- What it does: closes the lowest outlet of a drone's spray tank, holds the suction strainer in it and carries the hose branch. Users take it off to clean the strainer.
- Datum: the tank's outer face at the outlet, on its axis; z away from the tank.
- Outlet: plastic, external thread M30 x 2 from z 7 to 24, end face at z 24; a flange 38 mm across ends at z 4.
- Strainer: its rubber rim, 28 mm across and 2.4 mm thick, lies on the outlet's end face and is the seal.
- Hose branch: M16 x 1.5 stem, 10 mm long, with a hexagon that seats at z 38.
- Pressure: about 0.05 bar from the liquid's height.
- Every common pesticide and liquid fertiliser, gloved hands.
- 1,000 a year.

Two internal threads would need unscrewing cores in a mould, which 1,000 pieces a year don't pay for. I turn the cap from hexagon rod, 38 mm across flats. The hexagon stays as the grip, for a glove or a spanner.

Acetal cuts clean threads, resists the liquids and runs easily on the outlet's plastic.

The M30 thread is 15 mm long and ends in a 4 mm relief. Behind it a flat seat at z 26 presses the strainer's rim from 2.4 to 2 mm, a sixth of its thickness, so one rubber part both hangs the strainer and seals. The cap begins at z 7, 3 mm clear of the flange, so it can always be tightened on the rubber. No hard stop limits that squeeze; the user's hand does.

The remaining 12 mm carry the M16 thread, enough for the 10 mm stem. It is parallel and doesn't seal by itself, and the strainer's rim seals only between cap and outlet, so with a plain end the tank's liquid would seep out past the stem. A recess in the cap's end, 20 mm across and 1.1 mm deep, therefore holds an FKM O-ring, 16 x 1.5 mm, round the stem. The branch's hexagon, 21 mm across flats, covers the recess and squeezes the ring by 0.4 mm, about a quarter. It still seats at z 38, where a 1.5 mm washer on a flat end would lift it to z 39.5. 8.9 mm of the stem enter the thread, over five turns. Both ends are bevelled outside.

The part in FreeCAD (millimetres):

```python
"""Sump cap."""

import math
import FreeCAD as App
import Part
from FreeCAD import Vector

CAP_AF = 38
CAP_Z = (7, 38)
CAP_SEAT = 26
CAP_THREAD = (30, 2)
PORT_THREAD = (16, 1.5)
PORT_SEAL = (20, 1.1)  # recess for an FKM O-ring 16 x 1.5, which the branch's hexagon squeezes


def turned(profile):
    """Revolves a profile of (radius, place along the axis)."""
    points = [Vector(r, 0, z) for r, z in profile]
    face = Part.Face(Part.makePolygon(points + points[:1]))
    return face.revolve(Vector(0, 0, 0), Vector(0, 0, 1), 360)


CAP_OUTSIDE = [(CAP_AF / 2 - 0.5, CAP_Z[0]), (22.5, CAP_Z[0] + 3), (22.5, CAP_Z[1] - 6), (16, CAP_Z[1])]

corner = CAP_AF / 2 / math.cos(math.radians(30))
points = [Vector(corner * math.cos(math.radians(60 * k)), corner * math.sin(math.radians(60 * k)), CAP_Z[0]) for k in range(6)]
hexagon = Part.Face(Part.makePolygon(points + points[:1])).extrude(Vector(0, 0, CAP_Z[1] - CAP_Z[0]))

cap = hexagon.common(turned([
    *CAP_OUTSIDE,
    (PORT_SEAL[0] / 2, CAP_Z[1]),
    (PORT_SEAL[0] / 2, CAP_Z[1] - PORT_SEAL[1]),
    (PORT_THREAD[0] / 2, CAP_Z[1] - PORT_SEAL[1]),
    (PORT_THREAD[0] / 2, CAP_SEAT),
    (CAP_THREAD[0] / 2 + 0.2, CAP_SEAT),
    (CAP_THREAD[0] / 2 + 0.2, CAP_SEAT - 4),
    (CAP_THREAD[0] / 2, CAP_SEAT - 4),
    (CAP_THREAD[0] / 2, CAP_Z[0]),
]))

result = cap.removeSplitter()
Part.show(result)
```
